Dust and splashed water must stay out of a toothed seam in a robot arm, to IP54. Two metal necks of 89 mm outside diameter meet there, with tooth gaps reaching up to 2.1 mm from the seam plane; from 1.8 mm on, a wedge ridge rises on each side at 30° to the radial direction. Each half of a clamp covers half the circle, less 0.6 mm at each split, and has a middle land at 45.9 mm radius, 4.3 mm wide. The seal lies under that land, one to each clamp half, and must also close the splits; nothing moves once the seam is tight. That makes 30,000 a year.

Land and neck are 1.4 mm apart. A strip of closed-cell foam 2 mm thick is squeezed by 0.6 mm there, or 30 %, which takes up the clamp's tolerance with little force on its screws.

At 5 mm wide it reaches 2.5 mm to each side of the seam plane. It covers the deepest tooth gap by 0.4 mm and presses on the inner flanks of both ridges.

Each strip spans 181°, half a degree more than needed at either end. The two strips of a seam therefore push against each other across the splits, where the metal leaves a gap.

It is die cut flat from self-adhesive sheet, about 145 mm long, and bent into the clamp half as it is stuck in. A moulded ring would need a tool and could not be fitted with the clamp half.

The part in build123d (millimetres):

```python
"""Foam seal. Stuck into a clamp half. It covers the teeth and bears on both wedges, and its ends press on those of the other half's strip across the splits."""

from types import SimpleNamespace
from build123d import *

SEAM = SimpleNamespace(neck=44.5, bore=39, clamp=55.5, ring=56.7, teeth=12)
CLAMP = SimpleNamespace(half_width=5.5, gap=1.2, screw=5.6, bolt=(5, 20), seat=8, counterbore=8.8, window=6, thread=13.5, drilled=15, play=0.2, land=1.4)  # tightened to 4 N m, 4 kN a screw
FOAM = SimpleNamespace(w=5, t=2, arc=181)  # closed-cell strip under the clamp's middle land, squeezed 30 %


def half_section(points):
    """Half section through (radius, z) points; a third number chamfers that corner, or rounds it if negative."""
    with BuildSketch(Plane.XZ) as section:
        Polygon(*[p[:2] for p in points], align=None)
        for r, z, size in (p for p in points if len(p) == 3):
            corner = section.vertices().sort_by_distance((r, z, 0))[0]
            if size > 0:
                chamfer(corner, size)
            else:
                fillet(corner, -size)
    return section.sketch


def ring(inner, outer, low, high, edge=0):
    return [(*p, edge) if edge else p for p in ((inner, low), (outer, low), (outer, high), (inner, high))]


seam = SEAM

land = seam.neck + CLAMP.land
with BuildPart() as foam:
    revolve(Rot(0, 0, 90 - FOAM.arc / 2) * half_section(ring(land - FOAM.t, land, -FOAM.w / 2, FOAM.w / 2)), Axis.Z, FOAM.arc)

result = foam.part
```
